A removable tail boom slides into an aluminium socket, a tube of 14 mm outside and 12.2 mm bore whose front mouth is countersunk to 13 mm, and needs a firm end stop there. From the tube's front end, a fixed wall stands 2 mm ahead; it covers only one side of the boom's axis and has half of a 7 mm hole in its edge. An M3×12 screw with a 5.5 mm head comes through there and pulls on a thread 9 mm deep in the boom's 12 mm end face. The tail pushes or pulls along the boom with about 12 N in a hard landing, the joint is undone for transport, and 4,000 stops are needed a year.

The stop sits between screw head and boom, so tightening squeezes only this piece and puts no load on its glue. Outside loads pass on at the flange: a pull aft bears on the tube's end, a push forward on the wall. The wall backs only half of the flange, so a push of 12 N acts about 3.3 mm off centre; the spigot in the bore easily takes those 40 N mm.

The flange is 14 mm across and 2 mm thick, which fills the space up to the wall. Behind it a spigot of 12.1 mm enters the bore by 4 mm, with 0.05 mm all round for glue. That makes 6 mm in all and leaves 6 mm of the screw in the boom, two diameters of thread.

The hole is 3.4 mm, so the screw finds its thread even if boom and socket are slightly out of line. The part is round and small, so it is turned, drilled and parted from bar. A chamfer of 0.5 mm leads it into the tube, and anodising guards it outdoors.

CAD program (build123d, mm):

```python
"""Socket plug. Closes the socket's front end: the boom stops on it, and the lock screw bears on it."""

from build123d import *

UP = (Align.CENTER, Align.CENTER, Align.MIN)
DOWN = (Align.CENTER, Align.CENTER, Align.MAX)
GLUE = 0.1  # on the diameter: a bond line of 0.05
M3_CLEAR = 3.4
SOCKET_D, SOCKET_WALL = 14, 0.9
PLUG_FLANGE, PLUG_SPIGOT = 2, 4
END_CHAMFER = 0.5
PLUG_D = SOCKET_D - 2 * SOCKET_WALL - GLUE

with BuildPart() as plug:
    Cylinder(SOCKET_D / 2, PLUG_FLANGE, align=UP)
    Cylinder(PLUG_D / 2, PLUG_SPIGOT, align=DOWN)
    ends = plug.edges().filter_by(GeomType.CIRCLE).sort_by(Axis.Z)
    chamfer([ends[0], ends[-1]], END_CHAMFER)
    Hole(M3_CLEAR / 2)

result = plug.part
```
